At each short end of a warehouse robot, the feet of two corner posts must be tied together, and the tote's cavity needs a smooth wall there that also guides in a hanging load of 41 kg arriving up to 12 mm off centre. Measured from the robot's centre and the rails, the posts' inner faces are at ±235 mm across, with M5 threads 308.5 mm out at heights of 100 and 170 mm; the side ties cover those faces up to 78 mm and again from 192 mm; the tote ends 325 mm out, and a wheel carrier slides up and down from 336 mm outward, never lower than 30 mm. When lowered, each carrier has two wheels at ±195 mm, height 80 mm, from 344 mm outward, whose four countersunk M5 screws on a 78 mm circle are undone from inside the cavity, and cable ties on it begin at 222 mm. The need is 1,000 a year.

Only 11 mm lies between tote and carrier, so the wall is a single 2 mm sheet of 5052-H32, laser cut and bent. Its inner face is 333 mm out, which leaves 8 mm to the tote and 1 mm to the carrier.

Two tabs, 110 mm high, are bent back against the posts' inner faces and reach the M5 threads. That ties the feet without using any of the wall's depth.

The lower edge is bent outward by 30 degrees with a 14 mm leg, below the carrier's lowest position. It opens the mouth by about 7.5 mm, so a load that arrives 12 mm off meets a slope and not an edge.

Eight 12 mm holes let a key and the wheels' screws through. The outer two at 107.6 mm height end only 2.4 mm from where the tabs' bends start, and this sheet needs about 6 mm, so bending would pull them out of shape if they were cut to size first. These two are therefore laser cut at 4 mm, which leaves 6.4 mm, and drilled out to 12 mm after bending, from the outer face, where the tabs are out of the drill's way. The model shows the finished holes, so the flat pattern for the laser must have these two at 4 mm. The top stops at 220 mm, just under the cable ties.

The part in CadQuery (millimetres):

```python
"""End tie. x runs across from the robot's centre and y up from the rails. Its outer face is z = 0, 335 mm out; two tabs reach back to the posts."""

import math
import cadquery as cq

END_FACE = 336
BOTH = (-1, 1)
CLEARANCE = {3: 3.4, 4: 4.5, 5: 5.5, 6: 6.6, 8: 9, 10: 11, 16: 16.5}  # ISO 273 medium, except for 16, which is closer
KEY_HOLE = 12


def polar(centre, radius, angle):
    return centre[0] + radius * math.cos(math.radians(angle)), centre[1] + radius * math.sin(math.radians(angle))


WHEEL_D = 160
AXLE_V = WHEEL_D / 2
END_WHEEL_U = 195
HUB_BOLT_CIRCLE = 78
POST_X = 235
POST_Y = 297
POST_PORT = (17, 11.5)
DECK_HALF = (POST_X, END_FACE - 1)
TIE_T, TIE_R, TIE_Z, TIE_TAB_Z = 2, 2, (30, 220), (80, 190)  # the top edge stays under the carriers' cable ties
FLARE, FLARE_LEG, FLARE_HALF = 30, 14, (POST_X - 9, POST_Y - 3)  # the lower edge leads a swaying load in; its half width here is the first of the two
END_TIE_SCREW_Z = (100, 170)
PORT_Y = POST_Y + POST_PORT[1]


def flange_section(plane, outside, height, thickness, radius):
    """A quarter bend and its leg, on a sheet whose outer face is at 0."""
    bend = radius + thickness
    centre = (outside - bend, -bend)
    return (
        plane.moveTo(*polar(centre, bend, 90))
        .threePointArc(polar(centre, bend, 45), polar(centre, bend, 0))
        .lineTo(outside, height)
        .lineTo(outside - thickness, height)
        .lineTo(*polar(centre, radius, 0))
        .threePointArc(polar(centre, radius, 45), polar(centre, radius, 90))
        .close()
    )


def bent_edge(plane, half, angle, leg, thickness, radius):
    """An upward bend through that angle, and its leg, on a sheet whose underside ends at the plane's origin."""
    bend = radius + thickness
    centre = (0, bend)
    inner, outer = [polar(centre, r, angle - 90) for r in (radius, bend)]
    return (
        cq.Workplane(plane)
        .moveTo(0, 0)
        .threePointArc(polar(centre, bend, angle / 2 - 90), outer)
        .lineTo(*polar(outer, leg, angle))
        .lineTo(*polar(inner, leg, angle))
        .lineTo(*inner)
        .threePointArc(polar(centre, radius, angle / 2 - 90), (0, thickness))
        .close()
        .extrude(half, both=True)
    )


def key_holes(wheel):
    """The screws of a lowered carrier's wheels come out through these."""
    return (
        cq.Workplane("XY", origin=(wheel, AXLE_V, 0))
        .polarArray(HUB_BOLT_CIRCLE / 2, 45, 360, 4)
        .circle(KEY_HOLE / 2)
        .extrude(-TIE_T)
    )


tie = (
    cq.Workplane("XY", origin=(0, sum(TIE_Z) / 2, 0))
    .rect(2 * (POST_X - TIE_R - TIE_T), TIE_Z[1] - TIE_Z[0])
    .extrude(-TIE_T)
    .edges("|Z")
    .fillet(3)
)

tabs = cq.Workplane("XZ", origin=(0, sum(TIE_TAB_Z) / 2, 0))
tab = flange_section(tabs, POST_X, POST_Y - DECK_HALF[1], TIE_T, TIE_R).extrude((TIE_TAB_Z[1] - TIE_TAB_Z[0]) / 2, both=True)
tie = tie.union(tab).union(tab.mirror("YZ"))

lower_edge = cq.Plane(origin=(0, TIE_Z[0], -TIE_T), xDir=(0, -1, 0), normal=(-1, 0, 0))
tie = tie.union(bent_edge(lower_edge, FLARE_HALF[0], FLARE, FLARE_LEG, TIE_T, TIE_R))

screw_holes = (
    cq.Workplane("YZ")
    .pushPoints([(z, PORT_Y - DECK_HALF[1]) for z in END_TIE_SCREW_Z])
    .circle(CLEARANCE[5] / 2)
    .extrude(POST_X + 1, both=True)
)
tie = tie.cut(screw_holes)
for side in BOTH:
    tie = tie.cut(key_holes(side * END_WHEEL_U))  # the upper outer key holes are laser cut at 4, and drilled out to 12 after bending

result = tie
```
